In a robot tool changer, a 74.9 mm piston rod of hard-anodised aluminium slides 21 mm through the floor of a 120 mm air cylinder, and this part is that floor: it guides the rod and seals it at up to 8 bar. It lies in a steel cage under the aluminium cylinder body, in a recess 137 mm across whose ledge is 4.1 mm below the body and surrounds a 115 mm bore; its top must lie 0.1 mm below the body, where an O-ring in the body, 127 to 134 mm across, presses on it, and a cam on the rod rises to 13 mm below the body. With no tool coupled, the piston lands on it through a pad 84 mm across with 11,310 mm² × 0.8 MPa + 0.7 kN of spring = 9.7 kN, and 300 are needed a year for 5 to 80 °C.

A sliding rod, a seal and a piston stop come together here, so I turn the gland from cast bronze tube, which runs well against the anodised rod. Rim, bore and groove are cut in one chucking, which keeps them concentric.

The rim is 4 mm thick and 136.96 mm across. It rests on the cage's ledge and gives the body's O-ring a flat face. No screws are needed, because the body shuts it in. 

Four millimetres cannot hold a seal groove, so a 114 mm hub makes the gland 12 mm deep, still 0.9 mm clear of the cam. The landing piston tips this ring inward: 9,700 × 17.5 / 2π over 468 mm³ gives about 58 MPa. The 4 mm groove sits midway, with a bronze land on each side to guide the rod at 0.1 mm of play. Its 80.2 mm floor squeezes a 3 mm O-ring by 12%.

At 80 °C bronze outgrows the steel recess by about 0.06 mm, so the rim, 0.04 mm loose when cold, becomes lightly tight.

The model, in FreeCAD:

```python
"""Rod gland. Its top is z = 0, which lies 0.1 mm below the cylinder body; the cam is on the -z side."""

import FreeCAD as App
import Part
from FreeCAD import Vector

FIT = 0.04
EDGE = 0.5
GLAND_D, GLAND_RIM, GLAND_HUB, GLAND_H = 137, 4, 114, 12  # the cylinder's floor, shut in between cage and body
ROD = 75
ROD_GROOVE = (80.2, 4)


def rims(piece, *places):
    """The circular edges at (diameter, z)."""
    return [e for e in piece.Edges if isinstance(e.Curve, Part.Circle)
            and any(abs(2 * e.Curve.Radius - d) < 0.01 and abs(e.Curve.Center.z - z) < 0.01 for d, z in places)]


rim = GLAND_D - FIT
gland = Part.makeCylinder(GLAND_HUB / 2, GLAND_H, Vector(0, 0, -GLAND_H))
gland = gland.fuse(Part.makeCylinder(rim / 2, GLAND_RIM, Vector(0, 0, -GLAND_RIM))).removeSplitter()
gland = gland.cut(Part.makeCylinder(ROD / 2, GLAND_H + 2, Vector(0, 0, -GLAND_H - 1)))
gland = gland.makeChamfer(EDGE, rims(gland, (rim, -GLAND_RIM), (ROD, 0), (ROD, -GLAND_H)))
gland = gland.cut(Part.makeCylinder(ROD_GROOVE[0] / 2, ROD_GROOVE[1], Vector(0, 0, -GLAND_H / 2 - ROD_GROOVE[1] / 2)))

result = gland
Part.show(result)
```
